- Datum: the hinge axis; distances run along the clasp towards the catch, heights towards the cover.
- The part is the swinging arm of a hair barrette. It carries hair against a bowed spring and latches shut.
- Hinge: 2.6 mm holes in two ears 0.4 mm thick, inner faces 11.6 mm apart.
- Catch: two hooks, 0.4 mm thick and leaning 13°, pass through the arm at 39.8 mm. Shanks 4.8 mm across, barb tips 6.0 mm across, barbs 0.3 mm below the axis; stops 1.3 mm above the barbs.
- Finger tabs beside the catch: inner faces 11.6 mm apart; each moves at most about 1 mm inward when pinched.
- Spring: 2.4 mm wide; its crown, from 18 to 27.5 mm, reaches 1.7 mm below the axis. With no hair in the clasp, its leg presses on the arm at about 36 mm and holds it on the barbs.
- The shut clasp rests on a plane 2.5 mm below the axis.
- Loads: 20 N opening pull at the barbs; 30 N finger press on the free end.
- Damp hair, no sharp edges, 200,000 a year.

The finger press governs. It acts 11 mm beyond the stops, and the section at the hooks' window has only 3.8 mm of metal: 30 × 11 / (3.8 × 0.8² / 6) ≈ 815 MPa. That calls for C45 strip 0.8 mm thick, pressed in a progressive die and then hardened. Tumbling rounds the edges, and a brown coat covers them.

No pin is needed: teeth 2.35 mm wide, 2.48 mm across corners, turn in the ears' holes. The 11.4 mm heel between them limits side play to 0.1 mm each way. Behind it the strip cranks down to a pad that touches the resting plane.

A slot 26.8 × 3.2 mm leaves the spring 0.4 mm each side and forms two rails, over which the hair is bent. Past the slot a step lifts the neck to the barbs. Its window, 5 × 2.4 mm, clears the shanks by 0.1 mm and rests on each barb by 0.5 mm. The arm is 8.8 mm wide, 1.4 mm clear of each tab, and ends in a rounded tip.

The part in CadQuery (millimetres):

```python
"""Arm, shut. Its origin is on the hinge axis, with Z towards the cover; the catch lies towards -X.

PIVOT and BARB are first found from the middle of the cover's hollow side, on the same axes.
The base is the sheet-metal part under the cover that carries the ears and the catch.
"""

from math import radians, tan
import cadquery as cq

COVER_W = 16.5
BED_H = 0.1  # from the cover's hollow side down to the base's back, in the middle
BASE_T = 0.4
LEAN = 13
CROSS_BEND = 1  # inner radius of the fold between a finger tab and its hook
BASE_R = 80
LUG_Y, LUG_DEPTH = 6.2, 7.6  # outer faces of ears and finger tabs; depth, from the base's back, of the pivot and of the centre of each tab's round end
PIVOT_U = 6.7
TAB_U = 5.7
TAB_W = 5.4
PLATE_LAND = 0.5
BARB_DEPTH = 9.2
ARM_T, ARM_BEND, ARM_W, ARM_R, ARCH_SLOPE, NECK_SLOPE = 0.8, 1.2, 8.8, 110, 4.5, 5
TOOTH_W, TOOTH_Y, HEEL_PLAY = 2.35, 7.2, 0.1  # their play lets the arm's window stray 0.5 each way
HEEL_X, CRANK_X, PAD_X = 1.9, -2.1, -3.7  # the heel, cranked up between the ears
FLARE_X, CREST_X, STEP_X, NECK_X, TAPER_X, TIP_X = -7.5, -19, -34.2, -36, -47, -54
FLARE_L, FLARE_R, TAPER_R, TIP_R, SLOT_L, SLOT_W = 2, 2.5, 10, 2.8, 26.8, 3.2
WINDOW_L, WINDOW_W = 2.4, 5  # window for the hooks
EDGE_R = 0.2  # usual corner of a punch
PLATE_FOLD = CROSS_BEND + BASE_T
HEEL_Y = LUG_Y - BASE_T - HEEL_PLAY
TAB_ROOT = TAB_U - TAB_W / 2
FOLD_U = TAB_ROOT - PLATE_LAND
HOOK_U = FOLD_U - PLATE_FOLD
HINGE_END = (cq.Location((0, 0, -BED_H - BASE_R))
             * cq.Location((0, 0, 0), (0, 1, 0), LEAN)
             * cq.Location((0, 0, BASE_R)))
CATCH_END = cq.Location((0, 0, 0), (0, 0, 1), 180) * HINGE_END


def on_end(end, u, depth):
    """A point on one of the base's flat ends."""
    return cq.Vector((end * cq.Location((u, 0, -depth))).toTuple()[0])


def rise(run, degrees):
    return run * tan(radians(degrees))


HEIGHT = TAB_W / 2 - on_end(CATCH_END, TAB_U, LUG_DEPTH).z  # it stands on its finger tabs and the arm's pad
PIVOT = on_end(HINGE_END, PIVOT_U, LUG_DEPTH)
BARB = on_end(CATCH_END, HOOK_U, BARB_DEPTH)
ARM_SIDE = [(HEEL_X, HEEL_Y, 2 * EDGE_R), (TOOTH_W / 2, HEEL_Y, EDGE_R), (TOOTH_W / 2, TOOTH_Y, 2 * EDGE_R),
            (-TOOTH_W / 2, TOOTH_Y, 2 * EDGE_R), (-TOOTH_W / 2, HEEL_Y, EDGE_R), (FLARE_X + FLARE_L, HEEL_Y, FLARE_R),
            (FLARE_X, ARM_W / 2, FLARE_R), (TAPER_X, ARM_W / 2, TAPER_R), (TIP_X, TIP_R, TIP_R)]


def rounded_line(plane, corners):
    """A line with rounded corners, each given as x, y and radius; its two ends stay sharp."""
    line = cq.Workplane(plane).moveTo(*corners[0][:2])
    for before, (x, y, r), after in zip(corners, corners[1:], corners[2:]):
        corner = cq.Vector(x, y)
        back = (cq.Vector(*before[:2]) - corner).normalized()
        ahead = (cq.Vector(*after[:2]) - corner).normalized()
        reach = r / tan(back.getAngle(ahead) / 2)
        start, end = corner + back * reach, corner + ahead * reach
        line = line.lineTo(start.x, start.y).tangentArcPoint((end.x, end.y), relative=False)
    return line.lineTo(*corners[-1][:2])


def both_sides(side):
    """A closed outline, from the middle of the heel round to it again."""
    middle = (side[0][0], 0, 0)
    return rounded_line("XY", [middle] + side + [(x, -y, r) for x, y, r in side[::-1]] + [middle]).close()


def neck_z(x):
    """The underside of the arm's neck, which lies on the barbs."""
    return BARB.z + rise(x - BARB.x, NECK_SLOPE)


def arm_line():
    """Heel, crank, arch, step and neck."""
    pad = ARM_T / 2 - HEIGHT - PIVOT.z
    crest = pad + rise(PAD_X - CREST_X, ARCH_SLOPE)
    step = crest - rise(CREST_X - STEP_X, ARCH_SLOPE)
    neck, tip = [neck_z(PIVOT.x + x) + ARM_T / 2 - PIVOT.z for x in (NECK_X, TIP_X)]
    r = ARM_BEND + ARM_T / 2
    return rounded_line("XZ", [(HEEL_X, 0, 0), (CRANK_X, 0, r), (PAD_X, pad, r), (CREST_X, crest, ARM_R),
                               (STEP_X, step, r), (NECK_X, neck, r), (TIP_X, tip, 0)]).wire()


blank = cq.Workplane("YZ", origin=(HEEL_X, 0, 0)).rect(COVER_W, ARM_T).sweep(arm_line())
slot = cq.Workplane("XY").center(CREST_X, 0).slot2D(SLOT_L, SLOT_W).extrude(HEIGHT, both=True)
window = (
    cq.Workplane("XY")
    .center(BARB.x - PIVOT.x, 0)
    .rect(WINDOW_L, WINDOW_W)
    .extrude(HEIGHT, both=True)
    .edges("|Z")
    .fillet(2 * EDGE_R)
)
arm = (
    blank
    .intersect(both_sides(ARM_SIDE).extrude(HEIGHT, both=True))
    .cut(slot)
    .cut(window)
)

result = arm
```
